This is the lower skin of a drone's right tail panel, 50 a year. Positions in mm: x aft from the root's leading edge, y outward along the panel, z up from its chord plane.

- Symmetric section, 10.5% thick, trailing edge 3. Leading edge x 0 at y 0, 45 at y 420; trailing edge x 206 and 187.
- Root face at y 32.3; rounded tip at y 420. A root rib 3 thick closes the hollow there; only its blocks at x 53 to 77 and x 121 to 129 run on to y 50.
- The upper skin closes it at z 0.4, from 9 behind the leading edge to x 141 (root) and 131 (tip), out to y 392.
- Spar: Ø10 at x 60, z 0, to y 250.
- Control surface: hinge line through x 147, y 167, swept 1.4° forward, from 130 inboard to 228 outboard. Hinge pins Ø2.4 at -100, 25 and 195 along it.
- Servo cover: 48 x 47, centred at x 105, y 150.
- Ø8 boss at x 72, y 43.
- Air load: 30 N.

The panel must be light, since it sits at the end of a long tube, and spares must match. I mould it in rigid foam and paint it.

The upper skin is only a lid. This shell keeps the leading edge and tip whole, so no glue line runs along those edges. Walls are 3.5 mm. A bed 18 mm wide is left round the spar from y 51 to 254, with a 10.3 mm groove.

Outboard of the spar the foam works alone. About 11 N at 83 mm makes 0.9 N m. With the upper skin bonded on, the section modulus there is about 3700 mm³, so the stress is roughly 0.25 MPa, against at least 1.5 expected of this foam.

The rear is cut back 0.8 mm ahead of the hinge line. Three Ø2.5 holes for the hinges are drilled after moulding, because they run across the mould's opening direction. The servo's window is moulded, with 0.4 mm round its cover. A Ø8.3 hole lets the boss through.

CAD program (CadQuery, mm):

```python
"""Tail lower shell right. x here is 1293 more than in the brief; y and z are the same."""

import math
import cadquery as cq

FIT = 0.3  # play of cut and printed slots and sockets
SEAM = 0.4
SKIN, LAND, SPLIT = 3.5, 4, 0.4  # wall, bonding land, seam above the chord
TRAILING = 3  # the least trailing edge that foam fills
STUB = 32
THICK, NOSE = 0.105, 13
STATIONS = ((0, 1293, 1499, 1430), (420, 1338, 1480, 1420))
TIP = ((397, 0, 1), (403, 3, 0.96), (408, 11, 0.9), (411, 24, 0.84), (413, 40, 0.78), (415, 57, 0.72), (417, 74, 0.66),
       (418.5, 87, 0.62), (420, 99, 0.58))
ROOT, HOLLOW_END = STUB + FIT, 388
ROUND_SPAR = 10
LOCK_SPACER_D = 8
FLAP_X, FLAP_Y, FLAP_SWEEP = 1440, 167, 1.4
FLAP_ENDS = (-130, 228)
FLAP_HINGES = (-100, 25, 195)
FLAP_AHEAD = 52
FLAP_GAP = 0.8
HINGE_D = 2.5
HINGE_L = 13
COVER = (48, 47, 1.5)
COVER_AT = (10, -15.5)
TAIL_SPAR_X = 1353
TAIL_SPAR_END = 250
TAIL_RIB_END = 50
LATCH_X = 1365
LATCH_SCREWS = (22, 43)


def plan(y):
    """Leading edge, trailing edge and the hollow's rear wall at span y."""
    a, b = STATIONS
    return [u + (v - u) * (y - a[0]) / (b[0] - a[0]) for u, v in zip(a[1:], b[1:])]


def ordinate(u, chord, side):
    """Height of a NACA four-digit section's upper (1) or lower (-1) face at a share u of its chord."""
    half = 5 * THICK * (0.2969 * math.sqrt(u) - 0.126 * u - 0.3516 * u ** 2 + 0.2843 * u ** 3 - 0.1036 * u ** 4)
    return side * (chord * half + u * TRAILING / 2)


def height(x, y, side, wall=0):
    lead, trail, _ = plan(y)
    here, beyond = (ordinate((v - lead) / (trail - lead), trail - lead, side) for v in (x, x + 0.1))
    return here - side * wall * math.hypot(1, (beyond - here) / 0.1)


def aerofoil(y, setback=0, share=1):
    lead, trail, _ = plan(y)
    lead += setback
    shares = [(i / 14) ** 2 for i in range(15)]
    faces = [[cq.Vector(lead + u * (trail - lead), y, ordinate(u, share * (trail - lead), side)) for u in shares]
             for side in (1, -1)]
    upper, lower = (cq.Edge.makeSpline(points, parameters=list(range(15))) for points in faces)
    return cq.Wire.assembleEdges([upper, cq.Edge.makeLine(faces[0][-1], faces[1][-1]), lower])


def panel():
    """The outside of the tail panel, on to its rounded tip."""
    straight = cq.Solid.makeLoft([aerofoil(ROOT), aerofoil(TIP[0][0])], True)
    return cq.Workplane(obj=straight).union(cq.Solid.makeLoft([aerofoil(*row) for row in TIP]))


def lining(y):
    """The outline of the panel's hollow at span y."""
    lead, _, last = plan(y)
    first = lead + NOSE
    steps = [(i / 12) ** 1.5 for i in range(13)]
    places = [first + (last - first) * step for step in steps]
    upper, lower = ([cq.Vector(x, y, height(x, y, side, SKIN)) for x in places] for side in (1, -1))
    return cq.Wire.assembleEdges([
        cq.Edge.makeSpline(upper, parameters=steps), cq.Edge.makeLine(upper[-1], lower[-1]),
        cq.Edge.makeSpline(lower, parameters=steps), cq.Edge.makeLine(lower[0], upper[0])])


def lid(y0, y1):
    """The space of a panel's upper shell; the lower shell keeps the solid trailing edge and the tip."""
    front = NOSE - LAND  # and the tail's slim nose
    corners = [(plan(y0)[0] + front, y0), (plan(y0)[2] + LAND, y0), (plan(y1)[2] + LAND, y1), (plan(y1)[0] + front, y1)]
    return cq.Workplane("XY", origin=(0, 0, SPLIT)).polyline(corners).close().extrude(40)


def hinge_frame():
    """On the hinge line at the flap's x and y: local x aft, local y along the line."""
    sweep = math.radians(FLAP_SWEEP)
    return cq.Workplane(cq.Plane((FLAP_X, FLAP_Y, 0), (math.cos(sweep), math.sin(sweep), 0), (0, 0, 1)))


def hinge_hole(y):
    """A drilled hole ahead from the hinge line."""
    return (
        hinge_frame()
        .polyline([(0, y), (-HINGE_L - 0.3 * HINGE_D, y), (-HINGE_L, y + HINGE_D / 2), (0, y + HINGE_D / 2)])
        .close()
        .revolve(360, (0, y, 0), (1, y, 0))
    )


def panel_room():
    """The hollow of the tail panel; the tail's spar lies in a moulded bed."""
    room = cq.Workplane(obj=cq.Solid.makeLoft([lining(ROOT - 1), lining(HOLLOW_END)], True))
    bed = (
        cq.Workplane("XY")
        .box(ROUND_SPAR + 2 * LAND, TAIL_SPAR_END + LAND - TAIL_RIB_END - 1, 400, centered=(True, False, True))
        .translate((TAIL_SPAR_X, TAIL_RIB_END + 1, 0))
    )
    return room.cut(bed)


spar = (
    cq.Workplane("XZ", origin=(TAIL_SPAR_X, STUB, 0))
    .circle((ROUND_SPAR + FIT) / 2)
    .extrude(-(TAIL_SPAR_END + FIT - STUB))
)
flap = (
    hinge_frame()
    .moveTo(-FLAP_GAP, FLAP_ENDS[0])
    .box(100 + FLAP_GAP, FLAP_ENDS[1] - FLAP_ENDS[0], 400, centered=(False, False, True))
)
cover = (
    hinge_frame()
    .moveTo(COVER_AT[0] - FLAP_AHEAD, COVER_AT[1])
    .rect(COVER[0] + 2 * SEAM, COVER[1] + 2 * SEAM)
    .extrude(-20)
    .edges("|Z")
    .fillet(3 + SEAM)
)
lock = cq.Workplane("XY", origin=(LATCH_X, LATCH_SCREWS[1], 0)).circle((LOCK_SPACER_D + FIT) / 2).extrude(-20)

shell = panel().cut(lid(ROOT - 1, HOLLOW_END + LAND)).cut(panel_room()).cut(spar).cut(flap)
for y in FLAP_HINGES:
    shell = shell.cut(hinge_hole(y))

result = shell.cut(cover).cut(lock)
```
